This gear sits on the motor that turns a robot's base. All distances run down from the motor's mounting face.

- Motor shaft: 35 mm, from a 40 mm shoulder at 6 mm to its end at 70 mm, with a 10 x 8 x 36 key and an M10 thread in its end.
- Mating gear: module 3, 120 teeth, between 100 and 124 mm, 213 mm from the shaft's axis.
- A lip seal for a 75 mm track sits in the housing from 6 to 16 mm. Everything below it stands in grease, and none may creep along the shaft into the motor.
- Fitters pull the motor with this gear on it, and the seal stays in the housing.
- Motor torque 40 N m, 80 at peak, reversing; up to 3,400 rpm.
- 400 a year.

The centre distance fixes the teeth: 2 x 213 / 3 - 120 = 22. Their tips lie near 72 mm, so the gear passes a 75 mm seal lip when the motor is lifted out. But a relaxed lip is a little narrower than its track, and sharp tooth ends, or a sleeve with a chamfer of only 0.5 mm, could cut it. So the tooth ends have a 1 mm chamfer, and the sleeve's lower end has a 20 degree lead-in, 6.9 mm long, that narrows it from 75 mm to 70 mm in diameter.

- It is one piece, 122 mm long: a 75 mm sleeve on the shaft, ground for the seal, with the teeth at its end. They are 30 mm wide and overlap the mating gear at both sides.
- A 58 mm neck behind the teeth lies below their 58.5 mm root, and is 30 mm long for the hob's sake, so the sleeve ends at 68 mm. At full depth an 80 mm hob reaches sqrt(40² - 31.75²) = 24.3 mm past the teeth at the sleeve's 75 mm, and behind a 22 mm neck it would nick a square-ended sleeve. At the lead-in's 70 mm it still reaches sqrt(40² - 34.25²) = 20.7 mm: 22 mm would clear that by only 1.3 mm, and 30 mm clears it by 9.3.
- The bore holds the shaft over 52 mm. A keyway takes the torque; at peak the teeth see 80 / 0.033 = 2.4 kN. The relief below the bore is 44 mm wide, so that the slotting tool can run out: the keyway's corners lie sqrt(21.2² + 5²) = 21.8 mm from the axis, and a 42 mm relief would end at 21.
- An M10 screw draws the gear on from below. Its head sits in an 18 mm recess with room for a bonded washer, which keeps grease off the keyway.

16MnCr5 is turned, hobbed and case-hardened, and the seats are ground. A gear works hones the flanks.

CAD program (CadQuery, mm):

```python
"""J1 pinion. z = 0 is the motor's mounting face, and the gear hangs toward -z: 6 mm down is z = -6."""

from math import acos, cos, pi, radians, sin, tan
import cadquery as cq

EDGE = 0.5
SHAFT, KEY = 35, (10, 8, 36)
SHAFT_SHOULDER = 6
PINION_SEAL = (75, 95, 10)
J1_PINION_TEETH = (3, 22)
BACKLASH = 0.24 / 2  # this gear's half of the mesh's backlash
TOOTH_CHAMFER, SEAL_LEAD_IN = 1, (70, 20)  # the lead-in's small diameter, and its angle to the axis


def flank(module, teeth, angle, backlash, radii):
    """Points (radius, angle from the tooth's middle) on an involute flank."""
    base = module * teeth / 2 * cos(radians(angle))
    half = (pi / 2 - backlash / module) / teeth + tan(radians(angle)) - radians(angle)
    return [(r, half - tan(a := acos(min(base / r, 1))) + a) for r in radii]


def polar(r, a):
    return r * cos(a), r * sin(a)


def tooth_gaps(gear, z0, z1, angle=20):
    """All that lies outside a hobbed gear, from z0 to z1. A tooth stands on +x."""
    module, teeth = gear
    root, tip = module * (teeth / 2 - 1.25), module * (teeth / 2 + 1.05)
    foot = max(root, module * teeth / 2 * cos(radians(angle)))
    (_, b0), (middle, b1), (_, b2) = flank(module, teeth, angle, BACKLASH, (foot, (foot + tip) / 2, tip))
    pitch = 2 * pi / teeth

    gaps = cq.Workplane("XY", origin=(0, 0, z0)).circle(tip + 2).moveTo(*polar(root, -b0))
    for k in range(teeth):
        a = k * pitch
        gaps = (
            gaps.lineTo(*polar(foot, a - b0))
            .threePointArc(polar(middle, a - b1), polar(tip, a - b2))
            .lineTo(*polar(tip, a + b2))
            .threePointArc(polar(middle, a + b1), polar(foot, a + b0))
            .lineTo(*polar(root, a + b0))
            .lineTo(*polar(root, a + pitch - b0))
        )
    return gaps.close().extrude(z1 - z0)


def keyway_top(bore, key):
    return bore / 2 + key[1] / 2 - 0.3


def keyway(bore, key, z0, z1):
    """A hub keyway toward +x. For a 10 x 8 key it is 3.7 deep, where DIN 6885 has 3.3; the key only gets more room above it."""
    return cq.Workplane("XY", origin=(0, 0, z0)).box(keyway_top(bore, key), key[0], z1 - z0, centered=(False, True, False))


# The 58 neck is long enough for an 80 mm hob to run out, and the 44 relief wide enough for the keyway's slotting tool.
start, teeth_end, sleeve_end, top = -128, -98, -68, -SHAFT_SHOULDER
tip, neck, track = 72, 58, PINION_SEAL[0]  # its teeth pass inside the seal's lip
small, (d, angle) = tip - 2 * TOOTH_CHAMFER, SEAL_LEAD_IN

# Points (diameter, z), with the tooth ends' chamfers and the sleeve's lead-in, which spare the seal's lip.
outside = [
    (small, start), (tip, start + TOOTH_CHAMFER), (tip, teeth_end - TOOTH_CHAMFER), (small, teeth_end),
    (neck, teeth_end), (neck, sleeve_end),
    (d, sleeve_end), (track, sleeve_end + (track - d) / 2 / tan(radians(angle))), (track, top - EDGE), (track - 2 * EDGE, top),
]
inside = [
    (18 + 2 * EDGE, start), (18, start + EDGE), (18, -116),
    (11, -116), (11, -84),
    (44, -84), (44, -58),
    (SHAFT, -58), (SHAFT, top - EDGE), (SHAFT + 2 * EDGE, top),
]

result = (
    cq.Workplane("XZ")
    .polyline([(d / 2, z) for d, z in outside + inside[::-1]])
    .close()
    .revolve(360, (0, 0, 0), (0, 1, 0))
    .cut(keyway(SHAFT, KEY, -58, top))
    .cut(tooth_gaps(J1_PINION_TEETH, start, teeth_end))
)
```
